Inside a robot's base, six cables roll round a fixed pedestal as the robot turns. This part carries their upper legs and turns half as far: ±85°, at up to 85°/s.

Datum: the pedestal's shoulder, and its axis.

- The pedestal, of cast iron, is 150 mm across above the shoulder, which is 5 mm wide.
- Cables of 6 to 13 mm lie side by side between radii 88 and 144 mm, 10 mm above the shoulder.
- They rise from below in a bend within 60 mm to the right of a radial line, seen from above and looking outward, and must go in sideways with their plugs on.
- A bend guide hangs underneath, with two 5.5 mm holes 116 mm along that line, 9 and 27 mm to its other side.
- Room: a drum 302 mm across; a turning case 159 mm across, 12 mm above the shoulder.
- Load under 20 N; no lubrication.
- 400 a year.

The tray slides on cast iron without grease under a light load, which suits acetal. At this volume it is routed from plate, so every feature can be cut from above.

The bore is 150.6 mm, which leaves 0.6 mm of play on the pedestal. The floor is 10 mm thick: it puts the cables at their height, gives the guide's M5 screws their 9 mm of thread, and passes 2 mm under the turning case. A rim 3 mm thick and 9 mm high keeps the outer cable in. At 294 mm across, the tray clears the drum by 4 mm all round.

A window 64.5 mm wide lets the cables up. It runs out through the rim, so they are laid in from the side with their plugs on. Its corners are rounded to 4.5 mm.

The part in CadQuery (millimetres):

```python
"""Loop tray. The pedestal's axis is z, and its shoulder is at z = 145; x runs out along the radial line, and the cables rise on its -y side."""

import math
import cadquery as cq

LOOP_BEND = 57
LOOP_LANES = (88, 144)
TRAY_SEAT, TRAY_PLAY, TRAY_LOW, TRAY_FLOOR, TRAY_RIM = 150, 0.6, 145, 155, 164  # the tray turns on a step of the pedestal
GUIDE_WALL = 3
GUIDE_HOLES = [(116, 9), (116, 27)]
LOOP_SCREWS = 5
TRAY = 2 * (LOOP_LANES[1] + GUIDE_WALL)


def tray_window():
    """The cables come up through it; it is open to the rim, so that they are laid in with their plugs on."""
    radius = LOOP_LANES[0] - 3
    low, high = -LOOP_BEND - 2 * GUIDE_WALL, 1.5
    start, middle, end = [(math.sqrt(radius**2 - y**2), y) for y in (low, (low + high) / 2, high)]
    return (
        cq.Workplane("XY", origin=(0, 0, TRAY_LOW))
        .moveTo(*start)
        .lineTo(TRAY, low)
        .lineTo(TRAY, high)
        .lineTo(*end)
        .threePointArc(middle, start)
        .close()
        .extrude(TRAY_RIM - TRAY_LOW)
        .edges("|Z")
        .fillet(4.5)
    )


bottom = cq.Workplane("XY", origin=(0, 0, TRAY_LOW))
floor = cq.Workplane("XY", origin=(0, 0, TRAY_FLOOR))

result = (
    bottom.circle(TRAY / 2)
    .circle((TRAY_SEAT + TRAY_PLAY) / 2)
    .extrude(TRAY_RIM - TRAY_LOW)
    .copyWorkplane(floor)
    .circle(LOOP_LANES[1])
    .cutBlind(TRAY_RIM - TRAY_FLOOR)
    .cut(tray_window())
    .copyWorkplane(bottom)
    .pushPoints(GUIDE_HOLES)
    .circle(LOOP_SCREWS / 2)
    .cutBlind(TRAY_RIM - TRAY_LOW)
)
```
